Four of these go into every cart, so 240 a year: the centre of a caster wheel with a press-on tyre.

The tyre's steel band is 80 mm wide with a 199.8 mm bore, and goes on in a press; it must start straight. Inside run two sealed ball bearings, 40 x 80 x 18 mm, on a fixed axle. A tube keeps their inner rings 36 mm apart, and has a 69 mm collar halfway along that must not rub. The bearings' outer faces lie 4 mm inside the wheel's faces, as a neighbouring part reaches into that mouth.

Wheels run in pairs and normally share the load, but on a bad floor one may take the whole 26 kN, with shocks from floor joints.

Hub, web and rim in one piece make a simple casting, and cast steel stands the shocks of floor joints. Turning finishes the rim and the bore.

The rim is 200.08 mm across, 0.28 mm more than the band's bore, for a press fit. Its first 16 mm are 1 mm smaller in diameter, as a pilot, so the tyre sits square before the press takes load.

The hub is 110 mm outside. From each face a 79.98 mm seat runs 22 mm deep, which sinks the bearing by 4 mm. The fit is tight because the outer rings turn with the wheel. The 70 mm bore between the seats forms the shoulders, 36 mm apart, and clears the collar by 0.5 mm.

A solid 24 mm web at mid-width joins hub and rim. The hollows beside it have 2° of draft and 8 mm fillets, so the pattern draws and the metal feeds evenly.

The model, in CadQuery:

```python
"""Caster core."""

import math
import cadquery as cq

SIDES = (-1, 1)
LEAD_IN = 1
TREAD, BAND_T = 20, 5  # press-on tyres: cast polyurethane on a steel band
RIM_LEAD_IN, PILOT_SHARE, PILOT_UNDER = 2, 0.2, 0.5  # a pilot on each rim starts the tyre square
HUB_D, RIM_T, WEB_T, CORE_DRAFT, CORE_FILLET = 110, 14, 24, 2, 8
SEAT_TIGHT = 0.02
PRESS = 0.08  # over the band's nominal bore of 200; it is sold 0.2 tighter, which makes 0.28
CASTER_D = 250
CASTER_W = 80
BALL_BEARING, BEARING_SINK = (40, 80, 18), 4  # 6208
CASTER_BORE = 70


def revolved(points):
    """A round piece from its half section (radius, height)."""
    return cq.Workplane("XZ").polyline(points).close().revolve(360, (0, 0, 0), (0, 1, 0))


def dish(d, width, side):
    """The drafted hollow between hub and rim on one side of a wheel's web."""
    slope, depth = math.tan(math.radians(CORE_DRAFT)), (width - WEB_T) / 2
    hub, rim = HUB_D / 2, d / 2 - RIM_T
    return revolved([(hub, side * width / 2), (hub + depth * slope, side * WEB_T / 2),
                     (rim - depth * slope, side * WEB_T / 2), (rim, side * width / 2)])


def rim_outline(d, width):
    """Radius and height along a rim, from the pilot's end."""
    r, pilot, half, step = d / 2, d / 2 - PILOT_UNDER, width / 2, width * (0.5 - PILOT_SHARE)
    return [(pilot - RIM_LEAD_IN, half), (pilot, half - RIM_LEAD_IN), (pilot, step), (r, step - RIM_LEAD_IN), (r, RIM_LEAD_IN - half), (r - RIM_LEAD_IN, -half)]


def seat_outline(seat, width, bore):
    """Radius and height along the upper bearing seat, from the bore out to the hub's face."""
    r, half = seat / 2, width / 2
    floor = half - BEARING_SINK - BALL_BEARING[2]
    return [(bore / 2, floor), (r, floor), (r, half - LEAD_IN), (r + LEAD_IN, half)]


CASTER_CORE_D = CASTER_D - 2 * (TREAD + BAND_T) + PRESS
CASTER_SEAT = BALL_BEARING[1] - SEAT_TIGHT

upper_seat = seat_outline(CASTER_SEAT, CASTER_W, CASTER_BORE)
lower_seat = [(r, -z) for r, z in reversed(upper_seat)]
core = revolved(upper_seat + rim_outline(CASTER_CORE_D, CASTER_W) + lower_seat)

for s in SIDES:
    core = core.cut(dish(CASTER_CORE_D, CASTER_W, s))

# the corners where the web meets hub and rim
core = (
    core.edges("%CIRCLE")
    .filter(lambda e: abs(abs(e.Center().z) - WEB_T / 2) < 0.01)
    .fillet(CORE_FILLET)
)

result = core
```
